An open-topped box behind a rack panel holds a machine's 230 V switchgear. It needs a lid that keeps hands off live parts and lets heat out. Quantity: 20 a year.

Heights are from the underside of the box's floor, depths from the panel's back.

- Box: earthed bare aluminium, 424 mm wide outside, 272 deep. Its walls end at height 122.5.
- M4 threads in both side walls, at height 114, depths 47 and 227.
- Devices on the floor reach height 108, and a lamp in the panel 121.5.
- A 150 W power supply, the main source of heat, lies on the floor at depths 166 to 262. The box has no other vents.
- The next rack unit begins at height 128.7.
- The whole unit slides out through a rack opening 452 mm wide.
- The lid comes off for wiring on the bench, and carries no load but handling. Being metal over mains, it must be earthed.

A lid screwed from the sides leaves its top free of screw heads, under a unit that begins close above. It is one sheet of 1.5 mm aluminium, laser cut, with a 20 mm lip folded down at the left and right. It stays bare, so lips and screws connect it to the earthed box.

The lips go over the walls, and four 4.5 mm holes meet the threads. The lips stand 424.75 mm apart inside, and anything from 424.5 to 425 mm will do. At 424 mm, just the box's width, a lid or box folded a few tenths out would bind. The screws draw lips and walls together. The top's underside lies 1.5 mm above the walls, because the inside radius of the bends would otherwise ride on their edges. That leaves 2.5 mm over the lamp, and about 3 mm under the next unit. Over the lips it is 427.75 mm wide, and at most 428 mm, which passes the rack opening with at least 12 mm at each side.

Fifteen slots, 4 x 70 mm, lie at depths 177 to 247, over the part of the box that holds the power supply. Together they open about 4150 mm². A slot 4 mm wide stops a finger. The front edge ends 1 mm short of the panel.

The model, in CadQuery:

```python
"""Power lid.

Origin: the middle of the panel's face, 62 above the underside of the box's floor and 3 in front of the panel's back.
x runs across, y up, z out of the panel toward the operator.
"""

import cadquery as cq

CLEAR = {3: 3.4, 4: 4.5, 5: 5.5, 6: 6.6}
THIN = 1.5
RACK_T = 3
CHASSIS_X, CHASSIS_Y, CHASSIS_BACK = 212, (-62, 62), -275
CHASSIS_LID_SCREWS = [(CHASSIS_Y[1] - 10, z) for z in (-50, -230)]

FLANGE = 20
PLAY = 0.75  # between lips and box, both sides together, for folding tolerances
WIDTH = 2 * (CHASSIS_X + THIN) + PLAY
TOP = CHASSIS_Y[1] + THIN
LENGTH = -RACK_T - 1 - CHASSIS_BACK

# folded sheet: outer bend radius 2 * THIN, inner bend radius THIN
base = cq.Workplane("XY", origin=(0, TOP - FLANGE, CHASSIS_BACK))
inside = (
    base.box(WIDTH - 2 * THIN, FLANGE - THIN, LENGTH, centered=(True, False, False))
    .edges("|Z and >Y")
    .fillet(THIN)
)
lid = (
    base.box(WIDTH, FLANGE, LENGTH, centered=(True, False, False))
    .edges("|Z and >Y")
    .fillet(2 * THIN)
    .cut(inside)
)

screws = (
    cq.Workplane("YZ")
    .pushPoints(CHASSIS_LID_SCREWS)
    .circle(CLEAR[4] / 2)
    .extrude(CHASSIS_X + 2 * THIN, both=True)
)

vents = (
    cq.Workplane("XZ", origin=(0, TOP, -215))
    .rarray(22, 1, 15, 1)
    .slot2D(70, 4, 90)
    .extrude(THIN)
)

result = lid.cut(screws).cut(vents)
```
